- Keeps worn metal and grease from a gear at the centre out of a roller bearing around it.
- Datum: the flat steel face behind the seal; heights run forward from it. Inside radius 26 it is a thin plate that flexes.
- Outer ring, turning with that face: a recess of 54.4 diameter whose floor is at 1.8 and reaches in to a 51 bore. Rim and ring are bolted together and may clamp the seal.
- Inner ring, standing still: flat back at 1.8. It is smooth between radii 21.4 and 24.2; a pin hole opens just inside.
- A flexing tube fills the space inside radius 18.
- Motion: 40 rpm between the rings, either way, with mineral-oil grease at 0 to 40 °C. No pressure to speak of.
- Drag must stay low.
- Quantity: 5,000 yearly.

One moulding can do two jobs: a still joint at its outside and a running lip at its inside. NBR stands mineral grease and these temperatures, and 5,000 a year pays for a compression mould.

The body is a flat ring 1 mm thick, 54 mm outside and 47.2 mm inside. A tapered bead at radius 26.3 stands 0.45 mm higher than the recess floor. Clamping squeezes it by 0.45 of 2.25 mm, a fifth, so it seals and stops the ring from turning.

The lip leans inward and forward and meets the inner ring at about radius 22.5, outside the pin hole. It is moulded 0.3 mm too high, so the ring bends it back lightly instead of crushing it, which keeps drag low. Grease pushing out from the gear gets behind the lip and presses it on. The mould parts at the back and behind the lip's edge, with no undercut.

CAD program (CadQuery, mm):

```python
"""Inner seal. Keeps the gear's grease out of the rollers: a bead clamped between rim and outer ring, and a lip on the inner ring's back.

The datum, the steel face behind the seal, lies at z = 2.5 here, and +Z runs forward.
"""

import cadquery as cq

RIM_FACE = 2.5
RECESS_FLOOR = 4.3
INNER_SEAL_D, INNER_SEAL_BORE, INNER_SEAL_WEB = 54, 47.2, 1
BEAD_R, BEAD_FOOT, BEAD_TIP, BEAD_SQUEEZE = 26.3, 1.2, 0.5, 0.45  # squeezed by a fifth
WIPER_R, WIPER_ROOT, WIPER_END, WIPER_BEND = 22, 2, 0.6, 0.3  # an overhanging lip, bent back by the inner ring
WIPER_EDGE = (WIPER_R, RECESS_FLOOR + WIPER_BEND - WIPER_END)


def section(points):
    """A half section through (r, z) points, to be revolved about Z."""
    return cq.Workplane("XZ").polyline(points).close()


bore, web, crest = INNER_SEAL_BORE / 2, RIM_FACE + INNER_SEAL_WEB, RECESS_FLOOR + BEAD_SQUEEZE
bead = section([(BEAD_R - BEAD_FOOT / 2, web), (BEAD_R + BEAD_FOOT / 2, web),
                (BEAD_R + BEAD_TIP / 2, crest), (BEAD_R - BEAD_TIP / 2, crest)]).revolve(360, (0, 0, 0), (0, 1, 0))
wiper = section([(bore, web), (bore + WIPER_ROOT, web),
                 (WIPER_R + WIPER_END, RECESS_FLOOR + WIPER_BEND), WIPER_EDGE]).revolve(360, (0, 0, 0), (0, 1, 0))
seal = (
    cq.Workplane("XY")
    .workplane(offset=RIM_FACE)
    .circle(INNER_SEAL_D / 2)
    .circle(bore)
    .extrude(INNER_SEAL_WEB)
    .union(bead)
    .union(wiper)
)

result = seal
```
